We need ballast for a wheeled medical cart whose robot arm reaches out over the front. It lies at the rear and must weigh at least 11.5 kg.

Take as datum the top of the cart's 10 mm steel floor plate, on the cart's centreline, 186 mm behind its middle. The plate has two 9 mm holes there, 100 mm to the left and right of the datum, and can be reached from below.

Neighbours leave this room: from 41 mm ahead of the datum to 40.5 mm behind it, 131 mm to each side, and 86 mm up. There is no access from above once the cart is built.

The cart drops off door sills; reckon with 3 g in any direction. The floor is mopped. We build 200 carts a year.

At least 11.5 kg has to fit a space of about 81 × 262 × 86 mm, so density decides. Aluminium would give under 5 kg. Steel filling most of the space gives 8 × 8 × 26 cm × 7.85 g/cm³ = 13.1 kg, and 80 mm square bar is a stock size. One saw cut to 260 mm makes the block, with no casting or stack of plates.

It is held from below through the plate's two holes. The underside has two blind M8 threads, 200 mm apart and 17 mm deep, drilled 20.75 mm for the tap's run-out. An M8 × 25 screw passes the 10 mm plate and engages 15 mm. At 3 g the block pulls with 13.1 × 9.81 × 3 = 385 N, under 200 N a screw.

Mild steel S235 taps easily, and powder coating keeps mop water off it.

CAD program (build123d, mm):

```python
"""Counterweight. z = 0 is its top; the datum on the floor plate is at z = -80, in the middle of its underside. x points to the cart's rear."""

from functools import cache
from build123d import *

PITCH = {2.5: 0.45, 3: 0.5, 4: 0.7, 5: 0.8, 6: 1, 8: 1.25, 12: 1.75}
WEIGHT = (80, 80)
WEIGHT_HALF = 130
WEIGHT_SCREW_Y = 100
WEIGHT_THREAD = 17
UP = (Align.CENTER, Align.CENTER, Align.MIN)
DOWN = (Align.CENTER, Align.CENTER, Align.MAX)
FLIP = Rot(180, 0, 0)


def disc(d, z0, z1, mode=Mode.ADD):
    with Locations((0, 0, min(z0, z1))):
        Cylinder(d / 2, abs(z1 - z0), align=UP, mode=mode)


def drill(places, d, depth, above=0):
    with Locations(*places):
        disc(d, -depth, above, Mode.SUBTRACT)


def drilled_depth(m, thread):
    return thread + 3 * PITCH[m]


def tap_drill(m):
    return {8: 6.8, 12: 10.2}.get(m, round(m - PITCH[m], 2))


def tapped(places, m, thread):
    """Blind threads, with the drill's run-out under them."""
    drill(places, tap_drill(m), drilled_depth(m, thread))
    drill(places, m, thread)


def pair(at, x, y):
    return [at * Pos(x, way * y, 0) for way in (-1, 1)]


def weight_holes():
    return pair(Pos(0, 0, -WEIGHT[1]) * FLIP, 0, WEIGHT_SCREW_Y)


@cache
def make_counterweight():
    with BuildPart() as weight:
        Box(WEIGHT[0], 2 * WEIGHT_HALF, WEIGHT[1], align=DOWN)
        tapped(weight_holes(), 8, WEIGHT_THREAD)
    return weight.part


result = make_counterweight()
```
